At the tip of a robot arm a gear unit must be clamped to the wrist and shielded from chips, and one ring is to do both. Distances run forward from the wrist's front face.

- Wrist: round neck, 86 mm across, with six M3 threads 7 mm deep on a 74 mm circle.
- Motor plate: 83.88 mm across, from 0 to 8 mm.
- Gear unit: flange 80 mm across, its front face at 17 mm, with six through holes on the same circle. Its body is 66 mm across, up to 19.5 mm.
- Tool flange: 63 mm across, turning, from 20.5 mm to the tool face at 36 mm. Tools may be wider than the flange, so stay 4 mm behind that face.
- Outside diameter at most 95 mm.
- Torque through the clamped joint: 23 N m peak.
- The surface is handled, wiped and hit by chips.
- 500 a year are needed.

Every surface but the screw seats is round about one axis, so the ring is turned from 6061-T6 bar and drilled on the mill. Black anodising stands up to chips and wiping.

The ring must press on the gear's flange and on nothing else. An inner shoulder bears at 17 mm, while the rear edge stops 0.3 mm short of the wrist. Six M3 screws, at about 1.67 kN each, hold 6 × 1,670 × 0.15 × 0.037 = 56 N m by friction, against 23.

Outside it measures 88 mm, which leaves 2 mm of wall round the motor plate. The front end is at 30 mm, 6 mm behind the tool face. Its 64 mm mouth clears the turning flange by 0.5 mm all round.

The screw heads sit 6 mm deep on 7 mm of metal. Their seats are notches open to the outside, so they don't hold coolant.

The part in CadQuery (millimetres):

```python
"""Collar."""

import math
import cadquery as cq

LEAD_IN = 0.5
GAP = 1  # on the diameter, between the collar's mouth and the turning tool flange
CLEAR = {3: 3.4, 4: 4.5, 5: 5.5, 6: 6.6, 8: 9, 10: 11}
COUNTERBORE = {3: 6.5, 4: 9, 5: 9.5, 6: 11}
GEAR_6_OD, GEAR_6_FLANGE = 80, 12
GEAR_6_PCD, GEAR_6_N, GEAR_6_FIRST = 74, 6, 30
GEAR_6_BODY, GEAR_6_OUT_Z = 66, 18.5
PILOT_L = 3
WRIST_FRONT = 54
COLLAR_D, COLLAR_END, COLLAR_SEAT = 88, 84, 78
J6_PLATE_D = 84
J6_PLATE_T = 5
FLANGE_D = 63


def eased(profile):
    """A (radius, z) profile in which each corner with a third number is chamfered by it."""
    points = []
    for k, (r, z, *size) in enumerate(profile):
        for near in (profile[k - 1], profile[(k + 1) % len(profile)]) if size else ():
            step = size[0] / math.dist(near[:2], (r, z))
            points.append((r + (near[0] - r) * step, z + (near[1] - z) * step))
        if not size:
            points.append((r, z))
    return points


COLLAR_L, COLLAR_CLAMP, COLLAR_LIP = COLLAR_END - WRIST_FRONT, J6_PLATE_T + GEAR_6_FLANGE, J6_PLATE_T + GEAR_6_OUT_Z - PILOT_L
COLLAR_STEP = J6_PLATE_T + PILOT_L + 0.5
COLLAR_PROFILE = [(J6_PLATE_D / 2, 0.3, LEAD_IN), (COLLAR_D / 2, 0.3, LEAD_IN), (COLLAR_D / 2, COLLAR_L, 1.5), ((FLANGE_D + GAP) / 2, COLLAR_L, LEAD_IN),
                  ((FLANGE_D + GAP) / 2, COLLAR_LIP), (GEAR_6_BODY / 2 + 0.25, COLLAR_LIP), (GEAR_6_BODY / 2 + 0.25, COLLAR_CLAMP, 0.3),
                  (GEAR_6_OD / 2 + 0.25, COLLAR_CLAMP), (GEAR_6_OD / 2 + 0.25, COLLAR_STEP, LEAD_IN), (J6_PLATE_D / 2, COLLAR_STEP)]

piece = cq.Workplane("XZ").polyline(eased(COLLAR_PROFILE)).close().revolve(360, (0, 0, 0), (0, 1, 0))

screw_seat = cq.Workplane("XY", origin=(0, 0, COLLAR_SEAT - WRIST_FRONT))

# screw notches, open to the outside
screw_radius = GEAR_6_PCD / 2
notch_run = 0.25 * screw_radius
screw_notches = (
    screw_seat
    .polarArray(screw_radius + notch_run / 2, GEAR_6_FIRST, 360, GEAR_6_N)
    .slot2D(notch_run + COUNTERBORE[3], COUNTERBORE[3])
    .extrude(COLLAR_END - COLLAR_SEAT)
)

# screw holes
screw_holes = (
    screw_seat
    .polarArray(screw_radius, GEAR_6_FIRST, 360, GEAR_6_N)
    .circle(CLEAR[3] / 2)
    .extrude(COLLAR_CLAMP - 0.5 - (COLLAR_SEAT - WRIST_FRONT))
)

result = piece.cut(screw_notches).cut(screw_holes)
```
